On a palletizing gripper, two sliding carriages press half a row of cases each against a fixed fence. You design the plate that touches the cases.

Datum is the carriage's flat underside, 260 mm long, with three M8 threads in line, 110 mm apart. The pressing face is upright, 45.5 mm ahead of that line. Conveyor level is 237 mm below the datum. The next jaw's centre is 630 mm away, and the two must not touch; a half row is 600 mm.

A shelf and its ribs screw to the back of the plate with countersunk M5 screws, 168 and 211 mm below the datum, at 20 and 280 mm either side of the middle. Cases slide down the face, so nothing may stand out from it.

The cylinder pulls with 990 N; on low cases the force acts 185 mm below the datum. Weight counts against payload. 1,200 a year.

An angle bent from one sheet gives a smooth face and a mounting flange without a joint. I use 8 mm 5052-H32, which is light and bends well, with an inside radius of 12 mm.

The jaw is 610 mm long, so it covers all but the inner 10 mm of the half row and leaves 20 mm to its neighbour. The upright leg ends 229 mm below the carriage, 8 mm clear of the conveyor. The flange has three 9 mm holes. Eight countersinks in the face take the shelf and rib screws flush.

On low cases the bend sees 990 x 185 = 183,000 N·mm. In 5 mm sheet, spread over the full length, that is 72 MPa. If only the 260 mm under the carriage works, it is 169 MPa, and 189 MPa across the three screw holes, which leave 233 mm. The typical yield point is near 193 MPa, but the guaranteed one is about 160 MPa, so a 5 mm jaw can be up to 18% over it and stay bent. Its leg also flexes by 11 mm then, and the flange ahead of the screws adds 8 mm.

Hence the 8 mm sheet. It brings 189 MPa down to 74 MPa, less than half the guaranteed yield point, and the 19 mm of flex to 5 mm, for 1.4 kg more per jaw. The extra 3 mm lie at the back, so the face keeps its place, and I ask the designer of the shelf and ribs to set them 3 mm further back. The jaw should still be tested with the lowest cases.

The model, in CadQuery:

```python
"""Jaw. The carriage's underside lies at z = -476 and its row of threads at x = -245; the pressing face looks to +x."""

import cadquery as cq

CLEAR = {3: 3.4, 4: 4.5, 5: 5.5, 6: 6.6, 8: 9, 10: 11, 12: 13.5, 16: 17.5, 20: 22}
CARRIAGE_X = -245
CARRIAGE_FOOT = -476
CARRIAGE_FRONT = -45
JAW_X = -203.5  # the middle of the upright sheet, whose face lies at -199.5
JAW_T = 8  # 5 could yield at the screw holes on low cases
JAW_L = 610
JAW_FOOT = -705
SHELF = (100, 600, 10)
SHELF_Z = -692
CARRIAGE_SCREWS = [(0, y) for y in (-110, 0, 110)]
SHELF_SCREWS = [(y, SHELF_Z + SHELF[2] / 2) for y in (-280, -20, 20, 280)]
JAW_RIB_HOLES = [(y, SHELF_Z + SHELF[2] + 38) for y, _ in SHELF_SCREWS]

face_x = JAW_X + JAW_T / 2
back_x = CARRIAGE_X + CARRIAGE_FRONT
inner_r, outer_r = 1.5 * JAW_T, 2.5 * JAW_T

# The bent sheet
jaw = (
    cq.Workplane("XZ")
    .moveTo(back_x, CARRIAGE_FOOT)
    .lineTo(face_x - outer_r, CARRIAGE_FOOT)
    .tangentArcPoint((outer_r, -outer_r))
    .lineTo(face_x, JAW_FOOT)
    .lineTo(face_x - JAW_T, JAW_FOOT)
    .lineTo(face_x - JAW_T, CARRIAGE_FOOT - outer_r)
    .tangentArcPoint((-inner_r, inner_r))
    .lineTo(back_x, CARRIAGE_FOOT - JAW_T)
    .close()
    .extrude(JAW_L / 2, both=True)
)

# Countersunk holes for the shelf and the ribs
jaw = (
    jaw.copyWorkplane(cq.Workplane("YZ", origin=(face_x, 0, 0)))
    .pushPoints(SHELF_SCREWS + JAW_RIB_HOLES)
    .cskHole(CLEAR[5], 2 * (CLEAR[5] + 0.1), 90)
)

# Holes for the carriage's screws
jaw = (
    jaw.copyWorkplane(cq.Workplane("XY", origin=(CARRIAGE_X, 0, CARRIAGE_FOOT)))
    .pushPoints(CARRIAGE_SCREWS)
    .hole(CLEAR[8])
)

result = jaw
```
